- Hangs a spray nozzle under the motor box of a drone's arm.
- Datum: underside of the box's 2 mm cover. Two M3 x 10 screws come down through it, 13 mm apart.
- The nozzle has an M8 thread 14.5 mm deep in its top, which must sit 34 mm below the datum. Its tip is 133 mm below.
- The nozzle must be aimed to any heading, then locked with a thin M8 nut, 4 mm high.
- The tip may brush the crop: 20 N sideways.
- Wet with farm chemicals, vibrating.
- 600 a year.

Aiming calls for a threaded stud, and holding the aim calls for a foot that can't turn. I turn both in one piece from 6061 bar: a body 22 mm across and 27 mm long, with an M8 stud 20 mm long below it. Of the stud, 13 mm goes into the nozzle, 4 mm takes the nut, and 3 mm stays free for slackening it.

The two screws stop the foot from turning. They enter by 8 mm, so the threads are 9 mm deep; these are tapped in a jig.

The thread needs a run-out groove at the body, 6.2 mm across and 2.5 mm long. That is the weakest section: 20 N x 106 mm = 2.1 N m gives 91 MPa, well below the alloy's yield.

The part in build123d (millimetres):

```python
"""Side stem."""

from math import radians, tan
from build123d import *

PITCH = {3: 0.5, 4: 0.7, 5: 0.8, 8: 1.25}
LEAD_IN = 0.5
STATOR_D, STATOR_BORE, STATOR_Z, STATOR_H, YOKE_D, SLOTS, TOOTH = 62, 26, 15, 15, 40, 24, 2.6
STEM_D = 22
SIDE_STEM = 27
STUD_L = 20
STUD_RELIEF = (6.2, 2.5)
STEM_SCREWS = 13
STEM_THREAD = 9
STEM_HOLES = [(0, s * STEM_SCREWS / 2) for s in (1, -1)]
DOWN = (Align.CENTER, Align.CENTER, Align.MAX)


class TappedHole(BasePartObject):
    """A blind thread, drilled three pitches deeper."""

    def __init__(self, size, depth):
        core, drilled = (size - PITCH[size]) / 2, depth + 3 * PITCH[size]
        side = [(0, 0), (size / 2, 0), (size / 2, depth), (core, depth), (core, drilled), (0, drilled + core / tan(radians(59)))]
        super().__init__(Solid.revolve(Face(Wire.make_polygon([(r, 0, -z) for r, z in side])), 360, Axis.Z), mode=Mode.SUBTRACT)


def half_section(points, plane=Plane.XZ):
    """The outline (radius, height) of a round piece."""
    with BuildSketch(plane) as s:
        Polygon(*points, align=None)
    return s.sketch


def stator_sketch():
    with BuildSketch(Plane.XY.offset(STATOR_Z)) as s:
        Circle(STATOR_D / 2)
        Circle(STATOR_D / 2 - 1.2, mode=Mode.SUBTRACT)
        with PolarLocations(STATOR_D / 2, SLOTS, 180 / SLOTS):
            Rectangle(4, 1.8, mode=Mode.SUBTRACT)
        with PolarLocations((STATOR_D + YOKE_D) / 4 - 0.5, SLOTS):
            Rectangle((STATOR_D - YOKE_D) / 2, TOOTH)
        Circle(YOKE_D / 2)
        Circle(STATOR_BORE / 2, mode=Mode.SUBTRACT)
    return s.sketch


def make_stator_core():
    with BuildPart() as p:
        extrude(stator_sketch(), STATOR_H)
    return p.part


def stem_side(length):
    """The outline of a stem from the tip of its M8 stud; its top is z = 0."""
    return [(3.2, -length - STUD_L), (4, 0.8 - length - STUD_L), (4, -length), (STEM_D / 2 - LEAD_IN, -length), (STEM_D / 2, LEAD_IN - length), (STEM_D / 2, 0)]


core = make_stator_core()
length = SIDE_STEM

with BuildPart() as p:
    revolve(half_section([(0, -length - STUD_L), *stem_side(length), (0, 0)]), Axis.Z)
    with Locations((0, 0, -length)):
        Cylinder(8 / 2, STUD_RELIEF[1], align=DOWN, mode=Mode.SUBTRACT)
        Cylinder(STUD_RELIEF[0] / 2, STUD_RELIEF[1], align=DOWN)
    with Locations(*STEM_HOLES):
        TappedHole(3, STEM_THREAD)

result = p.part
```
